Under a small quadcopter's circuit board lies a lithium pouch cell. Something must protect the pouch from sharp solder points above it and stop it rattling. Millimetres from the board's centre, x left, y rearward.

- The cell's upper face, x -19 to 11 and y -8 to 12, lies 1.3 below the board. It slides in along x, from the -x side, and is changed often.
- Between the tray's side walls, clipped tails stand 0.5 proud at x = ±12, every 2 from y = -0.5 to 11.5. A supply joint stands at (12.2, -6.3).
- The cell's tray has side walls at y = -8.2 and 12.2, and a pillar starting at x = 13.7. Its end wall stays 1.3 below the board.
- The cell may swell by a tenth of its 6.5 thickness.
- 5,000 are needed a year.

The gap is small and must both cushion and give way, so I use closed-cell foam with adhesive on the board side and a smooth skin toward the sliding cell. It is die cut from the roll, which needs only a simple knife.

The pad is 1.5 mm thick in a 1.3 mm gap. That squeeze of 0.2 mm, or 13%, holds the cell down yet lets it slide. If the cell swells by 0.65 mm, the foam gives, and the pouch still clears the 0.5 mm tails.

It is 20 mm wide, as the cell is, which leaves 0.2 mm to each side wall. Its 31 mm length runs from x = -18 to 13. That covers all these tails and the supply joint, and stops 0.7 mm short of the pillar. The corners are rounded at 1.5 mm, so they don't lift as the cell rubs past, and still cover the last tail.

The model, in OpenSCAD:

```openscad
// Cell tape. The origin is the pad's middle, which lies at x = -2.5, y = 2 from the board's centre. The upper face, z = TAPE_T, sticks to the board; z = 0 faces the cell.

$fn = 96;

CELL_W = 20;
TAPE_L = 31;
TAPE_T = 1.5;
TAPE_R = 1.5;

module rounded_rectangle(l, w, r) {
    offset(r = r)
        square([l - 2 * r, w - 2 * r], center = true);
}

linear_extrude(height = TAPE_T)
    rounded_rectangle(TAPE_L, CELL_W, TAPE_R);
```
